Each end of a forearm rest's strut needs a pivot that can be set by hand and does not creep under a resting arm.

Datum: the pivot axis, with z 0 on the strut's centre line.
- Strut: 10 mm stainless rod, square to the axis, ending 10 mm from it.
- Fixed boss: a ring of 60 radial teeth, 22 mm across, 60° tooth angle, meshing at z −7.75. A pilot of 11.96 mm stands 4 mm past that plane, toward the strut.
- Knob: an M6 stud along the axis. The knob's 14 mm foot presses at z 7 with 700 N.
- A saddle passes 13.5 mm from the axis as the pivot turns.
- Load: 30 N, up to 80 mm beyond the far end of a 160 mm strut.
- Wiped daily.
- Two per product, 800 a year.

The load is up to 30 × 240 = 7.2 N m, and it must pass from toothed ring to strut. The eye is turned from 304 stainless bar, so it welds to the rod.

- The body is 25 mm across and 14 mm long, which clears the saddle by 1 mm.
- A ring 17 to 22 mm across stands on one face. It carries 60 teeth, set half a pitch round so that the strut lines up with the boss's teeth. Each tooth is a 6° step.
- A 12 mm bore turns on the boss's pilot and keeps the eye centred while the teeth are apart. It runs 5 mm past the meshing plane, so the 4 mm pilot never bottoms and the teeth take the clamping force.
- The stud passes through a 6.4 mm hole.
- A 10.1 mm socket in the rim, 2.5 mm deep at its middle, locates the rod for welding. The rod sees about 70 MPa there.

CAD program (FreeCAD, mm):

```python
"""Strut eye."""

import math

import FreeCAD as App
import Part
from FreeCAD import Vector

LEAD_IN = 0.5  # chamfer of the body's two rims
STRUT_D = 10
EYE_D = 25
EYE_W = 14
EYE_BORE = 6.4
EYE_SEAT = 10
ROSETTE_D = 22
ROSETTE_BORE = 17
ROSETTE_TEETH = 60
ROSETTE_ANGLE = 60
ROSETTE_TIP = 0.3
ROSETTE_PROUD = 0.75
PILOT_D = 12
PILOT_LEN = 4


def tan(degrees):
    return math.tan(math.radians(degrees))


def round_step(diameter, start, end, axis=Vector(0, 0, 1)):
    return Part.makeCylinder(diameter / 2, end - start, axis * start, axis)


ROSETTE_SLOPE = math.pi / ROSETTE_TEETH / 2 / tan(ROSETTE_ANGLE / 2)  # each groove's root points at the middle of the ring
ROSETTE_ROOT = [Vector(radius, 0, -radius * ROSETTE_SLOPE) for radius in (ROSETTE_BORE / 2 - 0.2, ROSETTE_D / 2 + 0.5)]


def rosette_groove():
    start, end = ROSETTE_ROOT
    deep = ROSETTE_TIP - end.z
    corners = [start + Vector(0, side * deep * tan(ROSETTE_ANGLE / 2), deep) for side in (1, -1)]
    profile = Part.Face(Part.makePolygon([start, *corners, start]))
    return profile.extrude(end - start)


EYE_RING = -EYE_W / 2 - ROSETTE_PROUD

groove = rosette_groove()
part = round_step(EYE_D, -EYE_W / 2, EYE_W / 2)
part = part.makeChamfer(LEAD_IN, [e for e in part.Edges if isinstance(e.Curve, Part.Circle)])
part = part.fuse(round_step(ROSETTE_D, EYE_RING - ROSETTE_TIP, -EYE_W / 2)).removeSplitter()
part = part.cut(round_step(EYE_BORE, -EYE_W, EYE_W))
part = part.cut(round_step(ROSETTE_BORE, -EYE_W, -EYE_W / 2))
part = part.cut(round_step(PILOT_D, -EYE_W, EYE_RING + PILOT_LEN + 1))  # turns on the boss's pilot
part = part.cut(round_step(STRUT_D + 0.1, EYE_SEAT, EYE_D, Vector(1, 0, 0)))

# the grooves open downwards, on the ring's face
groove.rotate(Vector(0, 0, 0), Vector(1, 0, 0), 180)
groove.translate(Vector(0, 0, EYE_RING))
grooves = [
    groove.rotated(Vector(0, 0, 0), Vector(0, 0, 1), (i + 0.5) * 360 / ROSETTE_TEETH)
    for i in range(ROSETTE_TEETH)
]
part = part.cut(grooves)

result = part
Part.show(result)
```
